Two of these, 4,000 a year, go on the back of a 7.4 kg switch box to seat it on an overhead busway, carry its weight and take its clamps. The busway is 152.4 mm high over flanges 3.2 thick, and the box's back must stay 15 mm off their face. All heights being from the busway's middle, a clamp sits above and below: a strap 24 wide on an M5 screw at 86, gripping the flange with its inner end and bearing with a crosspiece 34 wide, between 93 and 101, on a support 18 mm off the box; the screw pulls with about 1,500 N, and the strap must slide 8 mm outward without dropping. One of the pair also holds a guide pin by an M5 screw at 62 below the middle.

Seat, side stops and clamp supports all lie at different heights above one base, so they are cut into the edges of a channel. It is laser-cut from 2.5 mm S235, bent, spot-welded to the box and powder coated.

The flanges stand 25 mm apart inside, which lets the 24 mm clamps slide between them. Their edges are stepped:

- **Seat.** At 15 mm high, it bears on the busway's face. It is 153.4 mm long, 0.5 mm more than the busway at each end.
- **Horns.** They rise to 24 mm beyond the seat, with 4 mm bevels to lead the box on. The upper ones rest on the busway's edge and carry the weight.
- **Ledges.** At 18 mm high, from 92 to 104 mm out, they support the clamps' crosspieces, and still lie 3 mm under them when slid outward. If half the screw's pull lands there, the pressure is 750 / (2 x 2.5 x 8) = 19 MPa.

Both guides have the pin's hole, so they are one part.

The model, in FreeCAD:

```python
"""Guide. A channel whose web lies on z = 0, against the box; y points down from the busway's middle. The busway sits on its flanges between the horns, and the clamps' heels on the ledges outside them."""

import FreeCAD as App
import Part
from FreeCAD import Vector

PLATE, PLATE_R = 2.5, 2  # the sheet's thickness and inside bend radius
M5_HOLE = 5.5
BUSWAY_W, FLANGE_GRIP, STAND_OFF = 152.4, 3, 15
GUIDE_X, GUIDE_L, HORN_H = 185, 208, 24
GUIDE_PIN = (GUIDE_X, -62)
CLAMP_Y = 86
CLAMP_W = 24
CLAMP_HEEL = (7, 15)
CLAMP_Z = STAND_OFF + FLANGE_GRIP


def both_sides(half):
    """The points of a symmetric section, from those of its right half."""
    return [(-x, y) for x, y in reversed(half)] + half


def rounded_bar(half_width, z, radius):
    """A bar along y, from z up by HORN_H, with its two long bottom edges rounded."""
    bar = Part.makeBox(2 * half_width, GUIDE_L, HORN_H, Vector(-half_width, -GUIDE_L / 2, z))
    edges = [e for e in bar.Edges if abs(e.CenterOfMass.z - z) < 1e-6 and abs(e.CenterOfMass.y) < 1e-6]
    return bar.makeFillet(radius, edges)


t, seat, ledge = PLATE, BUSWAY_W / 2 + 0.5, CLAMP_Y + CLAMP_HEEL[0] - 1
side = (CLAMP_W + 1 + t) / 2
guide = rounded_bar(side + t / 2, 0, PLATE_R + t).cut(rounded_bar(side - t / 2, t, PLATE_R))

half = [(seat, STAND_OFF), (seat, HORN_H - 4), (seat + 4, HORN_H), (ledge, HORN_H), (ledge, CLAMP_Z), (GUIDE_L / 2, CLAMP_Z), (GUIDE_L / 2, 0)]
points = [Vector(-CLAMP_W, y, z) for y, z in both_sides(half)]
outline = Part.Face(Part.makePolygon(points + points[:1]))
guide = guide.common(outline.extrude(Vector(2 * CLAMP_W, 0, 0)))

for y in (CLAMP_Y, -CLAMP_Y, -GUIDE_PIN[1]):
    guide = guide.cut(Part.makeCylinder(M5_HOLE / 2, t + 2, Vector(0, y, -1)))

result = guide
Part.show(result)
```
